A wooden prop holds up the tail of a stored engine, and this piece joins it to a swivel castor. Above, centred on the same axis, are two plywood boards, each 25 mm thick, side by side and 92 mm long, crossed by an 18 mm board 96 mm long; below is the castor's plate, 84 × 62 mm and 2.5 mm thick, with four holes on a 66 × 46 mm rectangle for 4.8 × 16 mm tapping screws. It passes about 0.9 kN over bumps, in a dry store, and 24 are needed a year.

The load is only pressure between two flat faces, so wood is enough, and plywood does not split when screws stand near its edges. A square of 100 × 100 mm covers both the boards and the castor's plate. The corners have a 4 mm radius.

The thickness follows from the castor's screws. Through the 2.5 mm plate they reach 13.5 mm into the wood, so 15 mm keeps their tips inside. They get 3.4 mm pilot holes.

Four more screws hold the foot to the prop, two into the middle of each 25 mm board, 12.5 mm to either side of the joint. Their heads come partly under the castor's plate, so the 4.5 mm holes are countersunk to 8 mm from below and the plate lies flat. The foot is routed from sheet, and all eight holes are drilled from the same side.

The part in OpenSCAD (millimetres):

```openscad
// Prop foot.

$fn = 96;
eps = 0.01;

CLEAR = 4.5;  // for countersunk wood screws 4 x 40
PROP_FOOT = [100, 100, 15];
PROP_CORNER = 4;
CASTOR_SCREWS = [for (x = [-33, 33], y = [-23, 23]) [x, y]];
FOOT_SCREWS = [[-12.5, -28], [12.5, 28], [-12.5, 28], [12.5, -28]];

// Like holes up through the foot
module holes(places, d, sink = 0) {  // sink: diameter of a countersink
    for (p = places) translate([p.x, p.y, -eps]) {
        cylinder(h = PROP_FOOT.z + 2 * eps, d = d);
        if (sink > 0)
            cylinder(h = sink / 2 + eps, r1 = sink / 2 + eps, r2 = 0);
    }
}

difference() {
    linear_extrude(PROP_FOOT.z)
        offset(r = PROP_CORNER) offset(delta = -PROP_CORNER)
            square([PROP_FOOT.x, PROP_FOOT.y], center = true);
    holes(FOOT_SCREWS, CLEAR, sink = 8);
    holes(CASTOR_SCREWS, 3.4);
}
```
